Under the tray of a serving robot, a cover must close off the obstacle sensors and hold four of them. It stands against an upright metal flange, with the datum on the flange's centre line, 39 mm above its lower edge, and is held by two 3.5 mm screws from behind, 88 mm to each side. The four sensors have M18 × 1 barrels with nuts and look straight ahead, 44 and 132 mm to each side and 9 mm above the datum. Two more stay on the flange and look out through the underside, 138 mm to each side and about 41 mm ahead. Everything inside reaches 51 mm ahead, 36 mm up and down, and 195 mm sideways with its leads. The tray's carrier passes 46 mm above the datum. Guests see the cover, staff wipe it, and 100 are made a year.

An open-backed box with a flat front is a simple shape to vacuum form, and at this volume the tool must be cheap. I form it from 4 mm ABS sheet, which leaves 2.5 mm walls, and paint it.

At its open rim it measures 414 × 82 mm, which clears the contents and stays 5 mm below the carrier. It is 60 mm deep. The sides lean in by 3 degrees so that it leaves the tool, and the front edge has a 7 mm radius that wipes clean.

Four 18.5 mm holes in the flat front take the barrels, whose nuts clamp the wall. Two 22 mm windows in the underside, 41.5 mm ahead of the rim, let the other sensors look out; they end just short of the rounded edge. The front has no screw holes: the two screws from behind reach studs cemented to its inner face.

The part in build123d (millimetres):

```python
"""Sensor bar. The origin is the datum on the flange's front face; x runs to the robot's left, y up and z straight ahead."""

import math
from build123d import *

LEFT = (1, 0, 0)
FRONT = (0, -1, 0)
GLUE = 0.1
DRAFT = 3
THIN_WALL = 2.5
OVERRUN = 24  # a skin runs this far past its trim line
FACE_Y = -73
BAR, BAR_Y, BAR_Z, BAR_EDGE = (414, 82, 14), -255, 831, 7
SONAR_PITCH = 88
SONARS = 4
SONAR_Z = 840
SENSOR_HOLE = 18.5
PATH_LENS = (138, -288, 801)
PATH_WINDOW = 22
PATH_WINDOW_Y = -296.5
MAST = 40
MAST_Y = 10
MAST_FRONT = MAST_Y - MAST / 2
PLATE_T = 3
STUD_H = MAST_FRONT - PLATE_T - FACE_Y - THIN_WALL
BAR_DEPTH = STUD_H + THIN_WALL
SONAR_X = [(k - (SONARS - 1) / 2) * SONAR_PITCH for k in range(SONARS)]


def facing(y, z=0):
    """A sketch plane square to y. It looks along FRONT, which points down in this part's frame; its own x runs to the left and its own y ahead."""
    return Plane((0, y, z), LEFT, FRONT)


def bar_body(wall):
    """The sensor bar's outside (wall 0) or inside; its rim lies on z = 0."""
    lean = OVERRUN * math.tan(math.radians(DRAFT)) - wall
    with BuildPart() as body:
        with BuildSketch(Plane.XY.offset(-OVERRUN)):
            RectangleRounded(BAR[0] + 2 * lean, BAR[1] + 2 * lean, BAR[2] + lean)
        extrude(amount=OVERRUN + BAR_DEPTH - wall, taper=DRAFT)
        fillet(body.edges().group_by(Axis.Z)[-1], BAR_EDGE - wall)
    return body.part


outer, inner = bar_body(0), bar_body(THIN_WALL)
with BuildPart() as bar:
    add(outer)
    add(inner, mode=Mode.SUBTRACT)
    split(bisect_by=Plane.XY.offset(GLUE))
    with Locations(*[(x, SONAR_Z - BAR_Z, BAR_DEPTH) for x in SONAR_X]):
        Hole(SENSOR_HOLE / 2, 2 * THIN_WALL)
    with BuildSketch(facing(-BAR[1] / 2, BAR_Y - PATH_WINDOW_Y)):  # the path sensors look out through the underside
        with GridLocations(2 * PATH_LENS[0], 0, 2, 1):
            Circle(PATH_WINDOW / 2)
    extrude(amount=-3 * THIN_WALL, mode=Mode.SUBTRACT)

result = bar.part
```
